Holds the cover glass before a robot's camera. Datum: centre of the ball-shaped robot, measured along the camera's axis, in mm.

- Visor (PC, outer radius 47.5): a conical seat, 15.8 across at 44.8 and 17 across at 46.7.
- Cover glass: 14.4 across, 0.5 thick, to lie level with the ball's surface.
- Lens: shoulder at 42.8; nose 7 across up to 44.7; domed front glass, 5.6 across at 44.7, top at 45.3.
- On the shoulder lies a foam ring, 12.4 outside, 7.2 inside and 2 thick, which has to be squeezed by about a third.
- The lens takes in 137° from corner to corner of the picture. All of this view must stay clear, without glare from inside.
- The visor, with this part in it, lifts off at 52.5° to the camera's axis.
- Fingers and bumps outside, dry rooms.
- 100,000 a year.

PC matches the visor, so the glued joint sees no difference in expansion. The cone leaves 0.05 mm all round for glue, and bumps push the bezel tighter into its seat.

The glass lies in a 14.5 mm recess with its floor at 46.4, which brings its face to 46.9, level with the ball at the glass's rim. The back is cut at 44.2, so the 2 mm foam is squeezed to 1.4.

The bezel as drawn can darken the picture's corners: a ray at 68.5° from the front lens's rim meets the back of the glass at a radius of 2.8 + 1.7 × tan 68.5° = 7.1 mm, and the opening there has only 6.65. Before it is made, the camera must move 0.5 mm outward and the bezel's back with it, from 44.2 to 44.7. The ray then passes the back of the glass at 5.8 mm and leaves the recess at 7.1, inside its 7.25; the foam's squeeze and the nose's depth in the bore stay the same. Behind the glass the bore narrows in three steps of 0.4 mm, which break up glare.

The bore is 8.8 mm, wider than the view needs. The lens's nose stands 0.5 mm into it, and lifting the visor at 52.5° shifts the bezel 0.65 mm sideways before it is clear. The gap is 0.9 mm.

It is moulded with the gate on its back, outside the foam ring.

The model, in CadQuery:

```python
"""Camera bezel."""

import math
import cadquery as cq

BALL_R = 47.5
WALL = 2.0
INNER_R = BALL_R - WALL
BEZEL_D = 17
BEZEL_SEAT_D = 15.8
GLASS_D = 14.4
BEZEL_BACK = 44.2
GLASS_SEAT = 46.4
BEZEL_BORE = 8.8  # passes over the lens's nose as the visor is lifted


def seat_radius(z, inner_d, outer_d, play=0.0):
    """The conical seat of a window: inner_d across inside the visor, outer_d outside."""
    z0, z1 = math.sqrt(INNER_R**2 - inner_d**2 / 4), math.sqrt(BALL_R**2 - outer_d**2 / 4)
    return (inner_d + (outer_d - inner_d) * (z - z0) / (z1 - z0)) / 2 - play


# corners (radius, z)
profile = [
    (BEZEL_BORE / 2, BEZEL_BACK),
    (seat_radius(BEZEL_BACK, BEZEL_SEAT_D, BEZEL_D, 0.05), BEZEL_BACK),
    (seat_radius(BALL_R + 1, BEZEL_SEAT_D, BEZEL_D, 0.05), BALL_R + 1),
    ((GLASS_D + 0.1) / 2, BALL_R + 1),
    ((GLASS_D + 0.1) / 2, GLASS_SEAT),
]
above = 0
for d, depth in ((13, 0.4), (11.6, 0.8), (10.2, 1.2)):  # steps against glare
    wide = d / 2 + (depth - above) * math.tan(math.radians(20))
    profile += [(wide, GLASS_SEAT - above), (d / 2, GLASS_SEAT - depth)]
    above = depth
profile.append((BEZEL_BORE / 2, GLASS_SEAT - above))

bezel = (
    cq.Workplane("XZ")
    .polyline(profile)
    .close()
    .revolve(360, (0, 0), (0, 1))
    .intersect(cq.Workplane("XY").sphere(BALL_R))
)

result = bezel
```
